Design the hard core of a mecanum roller. Eight rollers sit in each of a small vehicle's four wheels, so 32,000 cores are needed a year.

- Each end turns in a plastic cup of 6.5 mm bore; the cup centres are 31.7 mm apart. The roller lies 38 degrees askew to the cups' axes.
- The ends snap into the cups through a mouth 5.7 mm wide, and must not fall out.
- A soft tread is moulded around the core. It is 24 mm long, 13.1 mm thick in the middle and 10.9 mm at its ends. Side forces must not shift it.
- Up to 6 N acts on the tread, at worst close to one end.
- It runs dry, among table dust.

A ball at each end turns in its cup at any slant, so the 38 degrees need no angled bearing. The balls are 6.2 mm in diameter: 0.3 mm free in the cup, and 0.5 mm wider than the mouth. Acetal runs dry against plastic and is stiff enough to snap in.

Between balls and tread the core narrows to 3 mm, so the cup's lips stay clear of it. With the load near one end, the ball there carries about 5.3 N. Over 4.4 mm this bends the neck with 23 N mm, or roughly 9 MPa.

A soft tread bonds poorly to acetal, so it is held by shape. Two collars, 7.4 mm in diameter and 1.6 mm wide, stand on the 4 mm spindle near the tread's ends and lock it lengthwise.

The core is injection moulded with the halves parting along its axis. A pin cores each ball from its flattened end, which leaves walls of about 2 mm and avoids sink marks on the running surface.

CAD program (CadQuery, mm):

```python
"""Roller core."""

import math
import cadquery as cq

ROLLERS, BALL_CIRCLE, BALL_SPAN = 8, 25.4, 25
ROLLER_STEP = 360 / ROLLERS
BALL_D = 6.2
TREAD_L = 24
SPINDLE_D, ROLLER_NECK, COLLAR_D, COLLAR_T = 4, 3, 7.4, 1.6

ROLLER_L = math.hypot(BALL_SPAN, 2 * BALL_CIRCLE * math.sin(math.radians(ROLLER_STEP / 2)))
COLLAR_END = TREAD_L / 2 - 0.6


def make_roller_core():
    """A spindle with two collars that key the tread, and a cored ball at each end."""
    ball_r, ball_z = BALL_D / 2, ROLLER_L / 2
    neck_r = ROLLER_NECK / 2
    neck_end = ball_z - math.sqrt(ball_r**2 - neck_r**2)

    # The ball is cut flat at its end
    flat_z = (ROLLER_L + BALL_D - 0.8) / 2
    flat_r = math.sqrt(ball_r**2 - (flat_z - ball_z) ** 2)

    # The coring widens from 2 to 2.2 in diameter over the length BALL_D
    coring_z = ball_z - 0.5
    coring_r = 1 + (2.2 - 2) / 2 * (flat_z - coring_z) / BALL_D

    half = (
        cq.Workplane("XZ")
        .moveTo(0, 0)
        .lineTo(SPINDLE_D / 2, 0)
        .lineTo(SPINDLE_D / 2, COLLAR_END - COLLAR_T)
        .lineTo(COLLAR_D / 2, COLLAR_END - COLLAR_T)
        .lineTo(COLLAR_D / 2, COLLAR_END)
        .lineTo(neck_r, COLLAR_END)
        .lineTo(neck_r, neck_end)
        .threePointArc((ball_r, ball_z), (flat_r, flat_z))
        .lineTo(coring_r, flat_z)
        .lineTo(1, coring_z)
        .lineTo(0, coring_z)
        .close()
        .revolve(360, (0, 0, 0), (0, 1, 0))
    )
    return half.mirror("XY", union=True).clean()


result = make_roller_core()
```
